In the middle of a small quadcopter, an M3 screw comes up through each arm clamp, close to where a corner of the circuit boards must be supported. One piece should serve both.

Datum: the screw's axis at the clamp's top face, x pointing outward.

- The clamp screw ends 4 mm above the face. It is driven from below, with nobody able to hold a nut.
- The board's M3 screw comes from above at x = 8.57 mm. The board's underside lies 6 mm up.
- The top plate of the clamp is 2 mm thick, with a 4.5 mm hole at x = 8.57 mm. An arm lies directly beneath it.
- A post 5 mm across stands at (13.7, 3.0), or at (13.7, -3.0) on half the corners.
- A strap 1.5 mm thick crosses the inner end, under the board.
- Screws are tightened to 0.6 N m.

Quantity: 12,000 a year.

Two threads at two heights, and a way to stop the piece turning, suggest a short bar with a boss at one end and a peg below it. At 12,000 a year this small shape pays for a die, so it is cast in aluminium A380, then drilled, tapped and painted.

The bar is 6 mm wide and 4 mm high. The clamp screw fills its full depth and ends flush, and the strap passes over it with 0.5 mm left under the board. The boss rises to 6 mm and is tapped 5.5 mm deep. At 6.2 mm across its foot, it clears the post by 0.3 mm.

The peg is 4.3 mm across and 1.6 mm long, so it enters the plate's hole and stops short of the arm. The die parts at the bar's underside. Bar and boss taper upward and the peg downward, all at 3 degrees, so both halves release.

CAD program (CadQuery, mm):

```python
"""Nut bar. The captive nut of a root screw, and the boss for one corner of the boards."""

from math import radians, sqrt, tan
import cadquery as cq

THREAD, PITCH = 3, 0.5
ROOT_BOLT_R = 13
STACK = 30.5  # flight controller pattern 30.5 x 30.5, M3
BAR_W, BAR_H, BOSS_D, BOSS_H, BAR_EDGE = 6, 4, 6.2, 6, 0.5
BAR_DRAFT = 3
BOSS_THREAD_L, BAR_MOUTH_D = 5.5, 3.4
PEG_D = 4.3
PEG_L = 1.6
PEG_CHAMFER = 0.3
BOSS_AT = STACK / sqrt(2) - ROOT_BOLT_R
TAP_DRILL = THREAD - PITCH


def nut_bar_casting():
    """Lies along +x from the axis of its root screw, with the parting at its underside."""
    draft = tan(radians(BAR_DRAFT))
    bar = (
        cq.Workplane("XY")
        .center(BOSS_AT / 2, 0)
        .slot2D(BOSS_AT + BAR_W, BAR_W)
        .extrude(BAR_H, taper=BAR_DRAFT)
        .faces(">Z")
        .edges()
        .fillet(BAR_EDGE)
    )
    boss_and_peg = (
        cq.Workplane("XZ", origin=(BOSS_AT, 0, 0))
        .polyline([
            (0, -PEG_L),
            (PEG_D / 2 - PEG_L * draft - PEG_CHAMFER, -PEG_L),
            (PEG_D / 2 - (PEG_L - PEG_CHAMFER) * draft, PEG_CHAMFER - PEG_L),
            (PEG_D / 2, 0),
            (BOSS_D / 2, 0),
            (BOSS_D / 2 - BOSS_H * draft, BOSS_H),
            (0, BOSS_H),
        ])
        .close()
        .revolve(360, (0, 0), (0, 1))
        .faces(">Z")
        .edges()
        .fillet(BAR_EDGE)
    )
    return bar.union(boss_and_peg)


casting = nut_bar_casting()
result = (
    casting
    .copyWorkplane(cq.Workplane("YX"))
    .pushPoints([(0, 0)])
    .cskHole(THREAD, BAR_MOUTH_D, 90)
    .copyWorkplane(cq.Workplane("XY", origin=(BOSS_AT, 0, BOSS_H)))
    .pushPoints([(0, 0)])
    .cskHole(THREAD, BAR_MOUTH_D, 90, BOSS_THREAD_L)
    .pushPoints([(0, 0)])
    .hole(TAP_DRILL)
)
```
